- Carries a steering actuator, with the wheel leg under it, on the outer face of a rover's side beam. Eight a year.
- Datum: the steering axis, at the upper face of the actuator's head.
- Beam: a flat upright face 52 mm inboard, from 1 mm below to 39 above the datum. M4 screws come through it at ±24 along the beam, 8 and 30 up; 4 mm dowels at ±24, 19 up.
- Actuator, fitted from below: spigot 64 mm across and 4.5 high; head 78 across with four flats at 70. Eight M3 screws from above on a 70 mm circle, 30 and 60 degrees into each quarter, and a 3 mm dowel at 45. Its 22 mm motor stands up through the middle.
- Load: 270 N upward at the tyre, 153 mm outboard of the axis, double in a drop; and 270 N outward at the ground, 269 mm below the datum.

The leg tries to pull the bracket's lower side off the beam. About its upper edge, a drop brings 540 x (0.153 + 0.052) = 111 N m and the sideways push 270 x 0.308 = 83. Each lower screw then takes about 3 kN, so the back is 10 mm thick and gives the M4 threads that full depth.

A 5 mm web carries the actuator. Two side walls, 3.5 mm thick, tie it to the back; they slope from full height at the beam to a low lip at the nose, following the moment, and leave the motor and screw heads open from above. A 71 mm square recess below takes the actuator's head, with 0.5 mm at each flat.

All this comes out of one block of 6061-T6, 92 x 75 x 47.5 mm, in three set-ups. A weldment would need the same faces machined afterwards.

The part in FreeCAD (millimetres):

```python
"""Steering bracket. The origin is on the steering axis at the web's upper face, 5 mm above the brief's datum; +x points outboard, z up."""

import math

import FreeCAD as App
import Part
from FreeCAD import Vector

PIVOT_Z = 288
STEER_X = 364
SIDES = (-1, 1)
CLEAR = {2.5: 2.9, 3: 3.4, 4: 4.5, 5: 5.5, 6: 6.6, 8: 9}
SMALL_LEAD = 0.3


def circle_of(d, count, start=0):
    return [(d / 2 * math.cos(math.radians(start + 360 * k / count)), d / 2 * math.sin(math.radians(start + 360 * k / count))) for k in range(count)]


def grid(us, vs):
    return [(u, v) for u in us for v in vs]


def both(*sizes):
    return sorted({s * v for v in sizes for s in SIDES})


DOWEL_D = 4
BEAM_W = 25
BEAM_IN = 287
BEAM_OUT = BEAM_IN + BEAM_W
BRACKET_SCREWS = grid(both(24), both(11))
BRACKET_DOWELS = grid(both(24), [0])
SEAT_T = 14
WEB_T = 5
WEB_BORE = 64
HEAD_ROOM = 0.5
HEAD_CIRCLE = 70
HEAD_HOLES, HEAD_DOWEL = circle_of(HEAD_CIRCLE, 4, 30) + circle_of(HEAD_CIRCLE, 4, 60), circle_of(HEAD_CIRCLE, 1, 45)
CLOCK_HOLE = 3.05
STEER_SEAT_Z = 274
BRACKET_W, BRACKET_NOSE, BRACKET_BACK, BRACKET_WALL, BRACKET_BACK_T = 75, 40, BEAM_OUT - STEER_X, 3.5, 10
BRACKET_TOP, BRACKET_LIP, BRACKET_STEP_X, BRACKET_STEP_Z, BRACKET_R = 33.5, 3, -34, -6, 5.5
BEAM_LEVEL = PIVOT_Z - STEER_SEAT_Z
HEAD_FLATS = 70
HEAD_POCKET_R = 16


def rounded_box(length, width, height, r, corner):
    """A box with its upright edges rounded."""
    box = Part.makeBox(length, width, height, corner)
    return box.makeFillet(r, [e for e in box.Edges if e.BoundBox.ZLength > height / 2])


def holes(body, points, d, depth, direction):
    return body.cut([Part.makeCylinder(d / 2, depth, p, direction) for p in points])


def actuator_seat(body):
    """The web under the pocket's floor: the housing's pilot, screws and dowel."""
    down = Vector(0, 0, -1)
    body = holes(body, [Vector(0, 0, 0)], WEB_BORE, SEAT_T, down)
    body = holes(body, [Vector(x, y, 0) for x, y in HEAD_HOLES], CLEAR[3], SEAT_T, down)
    body = holes(body, [Vector(x, y, 0) for x, y in HEAD_DOWEL], CLOCK_HOLE, SEAT_T, down)
    return body.cut(Part.makeCone(WEB_BORE / 2 + SMALL_LEAD, WEB_BORE / 2, SMALL_LEAD, Vector(0, 0, -WEB_T)))


BRACKET_CREST = BRACKET_BACK + BRACKET_BACK_T

profile = [(BRACKET_BACK, BRACKET_STEP_Z), (BRACKET_STEP_X, BRACKET_STEP_Z), (BRACKET_STEP_X, -SEAT_T), (BRACKET_NOSE, -SEAT_T), (BRACKET_NOSE, BRACKET_LIP),
           (BRACKET_CREST, BRACKET_TOP), (BRACKET_BACK, BRACKET_TOP)]
points = [Vector(x, -BRACKET_W / 2, z) for x, z in profile]
part = Part.Face(Part.makePolygon(points + points[:1])).extrude(Vector(0, BRACKET_W, 0))

inner_w = BRACKET_W - 2 * BRACKET_WALL
part = part.cut(rounded_box(BRACKET_NOSE - BRACKET_WALL - BRACKET_CREST, inner_w, BRACKET_TOP, BRACKET_R, Vector(BRACKET_CREST, -inner_w / 2, 0)))

head_w = HEAD_FLATS + 2 * HEAD_ROOM
part = part.cut(rounded_box(head_w, head_w, SEAT_T - WEB_T, HEAD_POCKET_R, Vector(-head_w / 2, -head_w / 2, -SEAT_T)))

part = actuator_seat(part)
part = holes(part, [Vector(BRACKET_BACK, y, BEAM_LEVEL + z) for y, z in BRACKET_SCREWS], 4, BRACKET_BACK_T, Vector(1, 0, 0))
part = holes(part, [Vector(BRACKET_BACK, y, BEAM_LEVEL + z) for y, z in BRACKET_DOWELS], DOWEL_D, BRACKET_BACK_T, Vector(1, 0, 0))

result = part.removeSplitter()
Part.show(result)
```
